A small slip clutch protects the gearbox that turns an inspection camera. Between its friction lining and its spring lies a pressure plate, which must not turn while the gear below slips.

- Shaft: 16.9 mm diameter with two flats, 15.4 mm across. With new linings the flats end 0.2 mm below the plate's underside.
- It lies in a round recess of 22 mm, which turns.
- Below: a friction lining, 17.1 to 21 mm in diameter, friction 0.4.
- Above: a wave spring, 17.2 to 21.6 mm in diameter, 40 N.
- 0.5 mm of height is free for it; a thicker plate would press the spring beyond its 40 N.
- When the clutch slips, the lining drags on it with 0.15 N m.
- Dry, inside a sealed head.
- 150 a year.

The shaft's flats can hold the plate still, so it needs no tabs or pins: a washer with a matching bore, 17.1 mm with flats 15.6 mm apart. The 0.2 mm of play lets it slide down as the lining wears. Once it has sunk 0.2 mm it lands on the ends of the flats and no longer presses the lining, so the lining must be changed before that.

Outside I take 21.6 mm. That covers the whole lining and spring, and stays 0.2 mm clear of the turning recess all round.

0.5 mm sheet fits the height. The drag of 0.15 N m reaches the flats near their ends, about 3.4 mm from the middle, so each edge pushes with some 22 N. Stainless 304 bears that without rounding off, and it will not rust onto the lining. The narrowest part of the ring is 2.25 mm.

At 150 a year a punching tool would not pay, so it is laser-cut flat, and deburred so that no edge cuts the lining.

The part in FreeCAD (millimetres):

```python
"""Sun washer."""

import FreeCAD as App
import Part
from FreeCAD import Vector

CLUTCH_WASHER = 0.5
SUN_CLUTCH = {"d": 16.9, "flats": 15.4, "recess": 22}  # slips at 0.31 N m, which is 0.11 at the gearbox: half of its stall


def flatted_bore(d, across, height):
    hole = Part.makeCylinder(d / 2, height)
    return hole.common(Part.makeBox(2 * d, across, height, Vector(-d, -across / 2, 0)))


clutch = SUN_CLUTCH

# keyed, so that spring and nut stand still while the gear slips
washer = Part.makeCylinder(clutch["recess"] / 2 - 0.2, CLUTCH_WASHER)
washer = washer.cut(flatted_bore(clutch["d"] + 0.2, clutch["flats"] + 0.2, CLUTCH_WASHER))

result = washer
Part.show(result)
```
